A robot's wrist tilts between two tines. One side runs in its gear unit; the other needs a housing for a ball bearing. Zero is the tine's outer face, with heights positive outwards.

- Tine: a 70 mm bore right through its 15.5 mm, and six M4 threads, 9 mm deep, on a 78 mm circle, the first on the arm's centre line.
- Bearing: 30 × 47 × 9 mm, from −5 to +4. The gear unit locates the wrist lengthwise, so the bearing needs 0.5 mm of room outwards.
- The wrist's 30 mm hub passes through and ends at +6.5. Four screw heads on its flange turn with it inside the tine's bore, between 49 and 63 mm across, and reach up to −7.
- A belt runs from +8.25 upwards. Its strands lie 15 to 17 mm either side of the centre line.
- Radial load about 600 N, with slow swinging.
- One per robot, 600 a year.

The belt leaves just over 8 mm above the tine, so half of the housing goes into the 70 mm bore. A spigot of 69.96 mm reaches 6 mm in and ends 1 mm short of the wrist's screw heads. Above the face there is only a 6 mm flange, 86 mm across, which stays 2.25 mm under the belt.

The bearing's seat is bored 0.012 mm under 47 mm for a light press. It is 10.5 mm deep and ends at a lip 1.5 mm thick. Between bearing and lip remains the 0.5 mm asked for, so the lip never pushes the wrist against the gear unit. The pressed ring does not float freely, though: about 3 MPa on π × 47 × 9 = 1330 mm², at a friction of 0.15, hold it with up to 600 N before it slides. Both sides' bearings can carry that thrust. The lip's 42 mm bore lets the hub through.

Six 4.5 mm holes follow the tine's threads. The screw heads rise above the belt's lower edge, but one on the centre line lies between the strands and the others outside the belt. Turning in 6061-T6 makes seat and spigot concentric.

The part in CadQuery (millimetres):

```python
"""Bearing cap."""

import cadquery as cq

LEAD = 0.5  # lead-in chamfer, and the break on milled edges that a hand meets
SLIP = 0.02
LIGHT_PRESS = 0.012
FLOAT = 0.5  # axial room for a bearing whose shaft a reducer locates
CLEAR = {3: 3.4, 4: 4.5, 5: 5.5, 6: 6.6, 8: 9, 10: 11, 16: 18}
FORE_Z = 48
WAVE_R = 35
WAVE_FLANGE_R = 43
WAVE_PCD = 78
WRIST_Z = 30
HUB_BEARING = (30, 47, 9)

HUB_SEAT = 13
BEARING_CAP_T, BEARING_CAP_LIP = 6, WRIST_Z + HUB_SEAT + HUB_BEARING[2] + FLOAT - FORE_Z
BEARING_CAP = [((HUB_BEARING[1] - LIGHT_PRESS) / 2, -6), (WAVE_R - SLIP, -6), (WAVE_R - SLIP, 0), (WAVE_FLANGE_R, 0), (WAVE_FLANGE_R, BEARING_CAP_T), (21, BEARING_CAP_T),
               (21, BEARING_CAP_LIP), ((HUB_BEARING[1] - LIGHT_PRESS) / 2, BEARING_CAP_LIP)]

cap = cq.Workplane("XZ").polyline(BEARING_CAP).close().revolve(360, (0, 0), (0, 1))

# A chamfer on each square outside corner, smaller on the thin lip
cap = (
    cap.edges("<Z").chamfer(LEAD)
    .edges(cq.selectors.RadiusNthSelector(-1)).chamfer(LEAD)
    .edges(cq.selectors.RadiusNthSelector(0)).chamfer(0.3 * (BEARING_CAP_T - BEARING_CAP_LIP))
)

# Bolt circle through the flange
result = (
    cap.faces(">Z").workplane(origin=(0, 0, BEARING_CAP_T))
    .polarArray(WAVE_PCD / 2, 0, 360, 6)
    .hole(CLEAR[4])
)
```
